A 75 mm chromed rod leaves its barrel through this part, which guides and seals it and stops the rod at full stroke. The datum is the barrel's end face, 140 mm across. Inward from it the barrel has an M120 x 2 thread 20 mm long, then from 28 mm a smooth 115 mm bore for an O-ring 110 × 3. The part must hold a rod seal and a wiper, both 75 × 85 × 7 mm; a bronze bush 85 mm outside and 38 mm long, with a flange 92 × 3 mm at its inner end; and a bumper ring 80/102 mm on its inner face. The bumper may bring 90 kN. The bush must be greased from outside, in dusty halls. We make 240 a year.

Every seat lies round one axis, so the gland is turned from S355. A 140 mm rim 6 mm thick bears on the barrel. The thread engages over 13 mm; 90 kN shears it with about 90,000 / (π × 119 × 13 / 2) = 37 MPa.

Inside, from the outer end, come the wiper, a narrow land, the rod seal, a grease groove and the bush. The bush sits deepest, where the wiper and seal keep dirt from it. The groove is 4 mm wide and 104 mm across. A drilling from a funnel nipple sunk in the outer face meets it, so grease enters between seal and bush.

The O-ring groove lies at 32 to 36 mm, on the smooth bore. A 2 mm lip round the inner face centres the bumper, which also covers the bush's flange. Four 8 mm holes in the rim take a face spanner.

CAD program (CadQuery, mm):

```python
"""Gland."""

import cadquery as cq

TAP_DRILL = {3: 2.5, 4: 3.3, 5: 4.2, 6: 5, 8: 6.8, 10: 8.5, 12: 10.2, 16: 14, 20: 17.5}
SLIP = 0.1
LOOSE = 0.2
EDGE, LEAD = 0.5, 1  # broken edge, lead-in chamfer
STRETCH = 0.2
NIPPLE = 6
NIPPLE_DEPTH = 8
FUNNEL_SEAT = (11, 4)
BARREL_BORE = 115
COLLAR_D = 140
COLLAR_THREAD = 120
COLLAR_RELIEF = 5
MALE_THREAD_L = 18
RING_AT = 32
RING_GROOVE = 4
RING_BORE = 110
FRONT_BUMPER = (80, 102, 50)
BUMPER_LIP = 2
ROD_D = 75
GLAND_L, GLAND_RIM, GLAND_PEG, GLAND_PEG_PCD = 60, 6, 8, 110
GLAND_NIPPLE, GLAND_GROOVE, GLAND_GROOVE_W = (0, -51), 104, 4  # feeds the bush from behind the rod seal
BUSH_OD, BUSH_L, BUSH_FLANGE, BUSH_FLANGE_T, SEAL_W, WIPER_W = 85, 38, 92, 3, 7, 7


def contour(*corners):
    """A turned outline as (radius, z), from corners (diameter, z) or (diameter, z, chamfer) in order round the section."""
    points, out = [cq.Vector(c[0] / 2, c[1]) for c in corners], []
    for k, (corner, p) in enumerate(zip(corners, points)):
        neighbours = (points[k - 1], points[(k + 1) % len(points)])
        out += [p + (q - p).normalized() * corner[2] for q in neighbours] if len(corner) > 2 else [p]
    return [(round(p.x, 4), round(p.y, 4)) for p in out]


SPIGOT, RING_ROOT = BARREL_BORE - SLIP, RING_BORE + STRETCH
RING_SEAT = ((SPIGOT, RING_AT), (RING_ROOT, RING_AT), (RING_ROOT, RING_AT + RING_GROOVE), (SPIGOT, RING_AT + RING_GROOVE))
GLAND_END = GLAND_L - GLAND_RIM
BUSH_END = GLAND_END - BUSH_L
SEAL_END = BUSH_END - GLAND_GROOVE_W
SEAL_AT, GLAND_WAY = SEAL_END - SEAL_W, GLAND_RIM + BUSH_END - 1
GLAND = contour((BUSH_OD, -GLAND_RIM, EDGE), (COLLAR_D, -GLAND_RIM, 1.5), (COLLAR_D, 0), (COLLAR_THREAD - 3, 0), (COLLAR_THREAD - 3, COLLAR_RELIEF), (COLLAR_THREAD, COLLAR_RELIEF),
                (COLLAR_THREAD, MALE_THREAD_L, 1.5), (SPIGOT, MALE_THREAD_L), *RING_SEAT, (SPIGOT, GLAND_END + BUMPER_LIP, LEAD), (FRONT_BUMPER[1] + LOOSE, GLAND_END + BUMPER_LIP, EDGE),
                (FRONT_BUMPER[1] + LOOSE, GLAND_END), (BUSH_FLANGE + 0.5, GLAND_END), (BUSH_FLANGE + 0.5, GLAND_END - BUSH_FLANGE_T), (BUSH_OD, GLAND_END - BUSH_FLANGE_T, EDGE),
                (BUSH_OD, BUSH_END), (GLAND_GROOVE, BUSH_END), (GLAND_GROOVE, SEAL_END), (BUSH_OD, SEAL_END),
                (BUSH_OD, SEAL_AT), (ROD_D + 1, SEAL_AT), (ROD_D + 1, WIPER_W - GLAND_RIM), (BUSH_OD, WIPER_W - GLAND_RIM))

gland = cq.Workplane("XZ").polyline(GLAND).close().revolve(360, (0, 0, 0), (0, 1, 0))

# for a face spanner
rim = cq.Workplane("XY", origin=(0, 0, -GLAND_RIM))
gland = gland.cut(rim.polarArray(GLAND_PEG_PCD / 2, 45, 360, 4).circle(GLAND_PEG / 2).extrude(GLAND_PEG / 2))

# A sunk seat for a funnel nipple, and the grease way under it.
for d, depth in (FUNNEL_SEAT, (NIPPLE, FUNNEL_SEAT[1] + NIPPLE_DEPTH), (TAP_DRILL[NIPPLE], GLAND_WAY)):
    gland = gland.cut(cq.Workplane("XY", origin=(*GLAND_NIPPLE, -GLAND_RIM)).circle(d / 2).extrude(depth))

result = gland
```
